This is the housing of a robot's hand, which tilts ±115° between two prongs 108 mm apart and holds the motor that spins the tool. Measure from the wrist centre, with y along the tilt axis and x pointing back. At y −50 it bolts to the tilt reducer's output: a 24 mm nose, eight M6 on a 40 mm circle and a 5 mm dowel on 60. These screws and their 12 mm washers can only be reached from the y +50 side, where a 50 × 65 × 7 bearing also sits. At x −77 a front plate closes it, with M5 screws at y ±38, z ±48 and two 5 mm dowels at z ±51. The plate's 72 mm square boss and the 60 mm square motor reach in as far as x 70. At the tilt axis the motor's socket block stands out to y 37, and its cables leave through the bearing. Behind, the fork closes at x 120. The tilt drive peaks at 136 N m. Yearly need: 800.

The screws that can only be reached from the far side shape this casting. Washers of 12 mm on a 40 mm circle span 52, so the bore behind the bearing is 60 mm and lets them pass with the driver. The bearing seat is cut outside it, 0.03 mm under the ring's 65 for a press fit.

The body is A356, sand cast round a single core, because weight at the wrist loads every joint behind it. It is 100 mm wide, 4 mm clear of each prong. The wall at the reducer is left 10 mm thick under the screws, with a milled seat for each washer. At the peak each of the eight screws carries 136 / 0.02 / 8 = 850 N sideways, which friction holds.

The tail is rounded and ends about 89 mm behind the axis, so that it swings clear of the fork. In front, one dowel enters a hole and the other a slot, so the two can't bind.

The model, in CadQuery:

```python
"""Tilting body."""

import math
import cadquery as cq

PITCH = {5: 0.8}
CLEAR = {6: 6.6}
DRILL_POINT = 140
SMALL_DOWEL = (5, 12)  # diameter, length
SLOT_PLAY, SLOT_FREE = 0.02, 0.5  # a dowel's room in its slot: across, and each way along it
NOSE = 3  # height of the reducer's nose
NOSE_GAP = 1
CORNERS = [(1, 1), (-1, 1), (-1, -1), (1, -1)]
WAVE_OUT_PCD = 40
WAVE_NOSE = 24
BEARING5 = (50, 65, 7)  # bore, outside diameter, width
BEARING5_PRESS = 0.03
WAVE5_DOWEL_PCD = 60
BODY_FRONT, BODY_HALF, BODY_HIGH, BODY_TAIL, BODY_WALL = -77, 50, 57, 88, -40
PLATE6_SCREWS = [(a * 38, b * 48) for a, b in CORNERS]
PLATE6_DOWELS = 102  # apart


def outline(circles, y, inset=0):
    """The line stretched round circles (x, z, radius) at height y, taken anticlockwise."""
    rounds = [(cq.Vector(u, y, v), r - inset) for u, v, r in circles]
    pairs = list(zip(rounds, rounds[1:] + rounds[:1]))
    angles = [math.atan2((b - a).z, (b - a).x) - math.acos((p - q) / (b - a).Length) for (a, p), (b, q) in pairs]

    def way(t):
        return cq.Vector(math.cos(t), 0, math.sin(t))

    edges = []
    for k, ((a, p), (b, q)) in enumerate(pairs):
        swing = (angles[k] - angles[k - 1]) % math.tau
        start, middle, end = (a + way(angles[k - 1] + swing * f) * p for f in (0, 0.5, 1))
        edges.append(cq.Edge.makeThreePointArc(start, middle, end))
        edges.append(cq.Edge.makeLine(end, b + way(angles[k]) * q))
    return cq.Wire.assembleEdges(edges)


def slab(circles, *levels, edge):
    """An outline drawn out along Y through levels, each (place, inset for draft); edge: the radius at both ends."""
    solid = cq.Solid.makeLoft([outline(circles, y, inset) for y, inset in levels], True)
    return cq.Workplane(obj=solid).faces("<Y or >Y").edges().fillet(edge)


def turned(points):
    """A solid of revolution about Y, from corners (radius, y)."""
    return cq.Workplane("XY").polyline(points).close().revolve(360, (0, 0, 0), (0, 1, 0))


def holes(face, points, d, depth, drill, drill_depth):
    """Tapped or reamed holes in a face, with what the drill leaves below them."""
    tip = drill / 2 / math.tan(math.radians(DRILL_POINT / 2))
    tool = (
        cq.Workplane("XZ")
        .polyline([(0, 2), (d / 2, 2), (d / 2, -depth), (drill / 2, -depth), (drill / 2, -drill_depth), (0, -drill_depth - tip)])
        .close()
        .revolve(360, (0, 0, 0), (0, 1, 0))
        .val()
    )
    return face.pushPoints(points).eachpoint(lambda loc: tool.moved(loc), True)


def dowel_hole(face, point, pin):
    """The reamed hole for half of the dowel that clocks a flange."""
    d, length = pin
    depth = length / 2 + 1
    return holes(face, [point], d, depth, d - 0.2, depth + 1)


# skin, with a round pad on either side
front = BODY_FRONT - 20
side = [
    (BODY_TAIL - 18, 24, 18),
    (5, BODY_HIGH - 40, 40),
    (front, BODY_HIGH - 8, 8),
    (front, 8 - BODY_HIGH, 8),
    (5, 40 - BODY_HIGH, 40),
    (BODY_TAIL - 18, -24, 18),
]
skin = slab(side, (2 - BODY_HALF, 0), (0, -1), (BODY_HALF - 2, 0), edge=5)
pad = BODY_HALF - 4
pads = turned([(0, -pad - 7), (39, -pad - 7), (41, -pad), (41, pad), (39, pad + 7), (0, pad + 7)])

# room
room = slab(
    [
        (BODY_TAIL - 18, 23, 11),
        (5, 20, 24),
        (BODY_FRONT - 10, 30, 10),
        (BODY_FRONT - 10, -30, 10),
        (5, -20, 24),
        (BODY_TAIL - 18, -23, 11),
    ],
    (BODY_WALL + 2, 0),
    (-BODY_WALL, 0),
    edge=5,
)

# machined faces
faced = cq.Workplane("XY", origin=(BODY_FRONT, 0, 0)).box(200, 2 * BODY_HALF, 200, centered=(False, True, True))
body = skin.union(pads).cut(room).intersect(faced)

# output pilot
r, depth = WAVE_NOSE / 2, NOSE + NOSE_GAP
body = body.cut(
    turned([(0, -BODY_HALF), (r + 0.5, -BODY_HALF), (r, 0.5 - BODY_HALF), (r, depth - BODY_HALF), (0, depth - BODY_HALF)])
)

# output screws, their seats and the dowel hole
output = cq.Workplane("XZ", origin=(0, -BODY_HALF, 0))
body = body.cut(output.polarArray(WAVE_OUT_PCD / 2, 0, 360, 8).circle(CLEAR[6] / 2).extrude(-13))
body = body.cut(
    cq.Workplane("ZX", origin=(0, BODY_WALL, 0)).polarArray(WAVE_OUT_PCD / 2, 0, 360, 8).circle(13 / 2).extrude(5)
)
body = body.cut(dowel_hole(output, (WAVE5_DOWEL_PCD / 2, 0), SMALL_DOWEL))

# bearing seat and driver way
bore, od, width = BEARING5
r = (od - BEARING5_PRESS) / 2
shoulder = BODY_HALF - width
body = body.cut(
    turned(
        [
            (0, BODY_HALF),
            (r + 0.5, BODY_HALF),
            (r, BODY_HALF - 0.5),
            (r, shoulder),
            (60 / 2, shoulder),
            (60 / 2, BODY_HALF - 13),
            (0, BODY_HALF - 13),
        ]
    )
)

# plate threads, dowel hole and dowel slot
plate = cq.Workplane(cq.Plane(origin=(BODY_FRONT, 0, 0), xDir=(0, 1, 0), normal=(-1, 0, 0)))
body = body.cut(holes(plate, PLATE6_SCREWS, 5, 13, 5 - PITCH[5], 13 + 2 * PITCH[5]))
body = body.cut(dowel_hole(plate, (0, PLATE6_DOWELS / 2), SMALL_DOWEL))
pin_d, pin_length = SMALL_DOWEL
slot_wide = pin_d + SLOT_PLAY
body = body.cut(
    plate.pushPoints([(0, -PLATE6_DOWELS / 2)])
    .slot2D(slot_wide + 2 * SLOT_FREE, slot_wide, 90)
    .extrude(-(pin_length / 2 + 1))
)

result = body
```
